- Foot of an aircraft's landing leg: joins the leg's strut to the middle of its skid.
- Datum: the skid's axis.
- Skid: aluminium tube, 12 mm outside and 470 mm long.
- Strut: carbon tube, 25 mm outside, square to the skid. Its end lies 14 mm from the skid's axis.
- On the ground the strut leans 28° from plumb, across the skid. The skid, not this piece, should touch the ground.
- Hard landing: 137 N upward, at the skid's middle or at either end. At an end it makes 32 N m, of which 15 N m twists the strut.
- Both joints are permanent. Grass, grit and dry weather.
- Low mass matters, as the leg is lifted in flight.
- 40 a year.

Two tubes crossing at right angles need two deep sockets in one rigid piece. I mill it from 6061-T6 and bond both tubes, with 0.1 mm for glue all round.

The strut's socket is 26 mm deep in a 29 mm sleeve, which leaves a light 1.9 mm wall. The 15 N m twist spreads over π x 25 x 26 = 2,040 mm² of glue, or 0.6 MPa. The skid passes through a 30 mm long body, and 7.9 mm of solid metal separates the two bores.

The sole is cut 28° off square to the strut, so it lies level with the ground. It is only 4.5 mm below the skid's axis, so the skid stands out by 1.5 mm and touches first. The bore therefore opens through the sole, but by 8.2 mm, and the 12 mm skid can't drop out. The sides taper down to a 16 mm wide sole.

CAD program (OpenSCAD, mm):

```openscad
// Skid tee. The skid runs along z, and stands out below the tee's flat sole; the strut rises along y.

$fn = 96;

TUBE_D = 25;
BOND = 0.2;  // glue gap on a tube's diameter
LEAD_IN = 0.5;  // chamfer at the mouth of a socket
LEG_ANGLE = 28;
SKID_D = 12;
TEE_D = 30;
TEE_SOCKET = 14;
TEE_H = 40;
TEE_FOOT = 4.5;
eps = 0.01;

function turn(point, angle) = [
    point[0] * cos(angle) - point[1] * sin(angle),
    point[0] * sin(angle) + point[1] * cos(angle)
];

// A flat-bottomed bore with a lead-in, from z = 0 downward.
module socket(d, depth, lead = LEAD_IN) {
    rotate_extrude()
        polygon([
            [0, eps], [0, -depth], [d / 2, -depth], [d / 2, -lead],
            [d / 2 + lead, 0], [d / 2 + lead, eps]
        ]);
}

module tee() {
    difference() {
        union() {
            linear_extrude(height = TEE_D, center = true)
                polygon([
                    turn([-8, -TEE_FOOT], -LEG_ANGLE),
                    turn([8, -TEE_FOOT], -LEG_ANGLE),
                    [TEE_D / 2 - 2, -2],
                    [TEE_D / 2, TEE_SOCKET - 3],
                    [-TEE_D / 2, TEE_SOCKET - 3],
                    [-TEE_D / 2, 6]
                ]);
            translate([0, TEE_SOCKET - 3 - eps, 0])
                rotate([-90, 0, 0])
                    cylinder(r = TEE_D / 2 - 0.5, h = TEE_H - TEE_SOCKET + 3 + eps);
        }
        translate([0, TEE_H, 0])
            rotate([-90, 0, 0])
                socket(TUBE_D + BOND, TEE_H - TEE_SOCKET);
        cylinder(d = SKID_D + BOND, h = TEE_D + 2, center = true);
    }
}

tee();
```
